An instrument's front cover is a formed ABS shell. At two places it has to be screwed to a metal support that sits lower than its edge. This part makes the link.

- The shell's lower edge is 24 mm above the bench. Above it, the inner wall leans inward by 9.6° and curves gently in plan, at a radius of about 371 mm.
- The support's end face stands 5 mm in from the wall's lower edge. It is 10 mm wide, at heights 7 to 17, with an M5 thread at height 12.
- The screw goes in from the front, under the shell's edge.
- No fastener may show on the shell's outside.
- One link may have to carry 100 N downward.
- 240 a year are needed.

With no screw allowed through the shell, the link is glued to its inside. I mill it from ABS, as the same plastic bonds well to the shell and moves with it in warmth.

The upper part is 28 mm high and 12 mm wide, and its face leans 9.6° to lie on the wall. The wall's curve departs from that flat by 12²/(8 × 371) = 0.05 mm, which the glue fills. Over about 340 mm² of bond, 100 N is 0.3 MPa.

Below the shell's edge the part thins to a 5 mm tongue, which just fills the space to the support. A 4.5 mm radius eases the step. The tongue ends at height 6, with a 5.5 mm hole for the screw at height 12. The hole bears on 5 × 5 mm of the screw, so 100 N gives 4 MPa there. The block behind the bond is 10 mm deep at its foot, where the tongue begins.

The part in CadQuery (millimetres):

```python
"""Apron tab."""

import math
import cadquery as cq

SKIRT_Z = 24
APRON_BOW_R = 375
APRON_BOW_LEAN = 11
STAY_X = 184
STAY_Z = 12
TAB_T, TAB_WIDTH = 5, 12
CLEARANCE = {2: 2.4, 2.5: 2.9, 3: 3.4, 4: 4.5, 5: 5.5, 6: 6.6, 8: 9}


def tan(degrees):
    return math.tan(math.radians(degrees))


TAB_LEAN = math.degrees(math.atan(tan(APRON_BOW_LEAN) * math.sqrt(1 - (STAY_X / APRON_BOW_R) ** 2)))

tab = (
    cq.Workplane("XZ")
    .polyline([(0, STAY_Z - 6), (0, SKIRT_Z), (-28 * tan(TAB_LEAN), SKIRT_Z + 28), (-10, SKIRT_Z + 28), (-10, SKIRT_Z),
               (-TAB_T, SKIRT_Z - 3), (-TAB_T, STAY_Z - 6)])
    .close()
    .extrude(TAB_WIDTH / 2, both=True)
    .faces("<Z").edges("|Y").fillet(1.5)
    .edges(cq.selectors.NearestToPointSelector((-TAB_T, 0, SKIRT_Z - 3))).fillet(4.5)
)
tab = tab.cut(cq.Workplane("YZ", origin=(0, 0, STAY_Z)).circle(CLEARANCE[5] / 2).extrude(-TAB_T))

result = tab
```
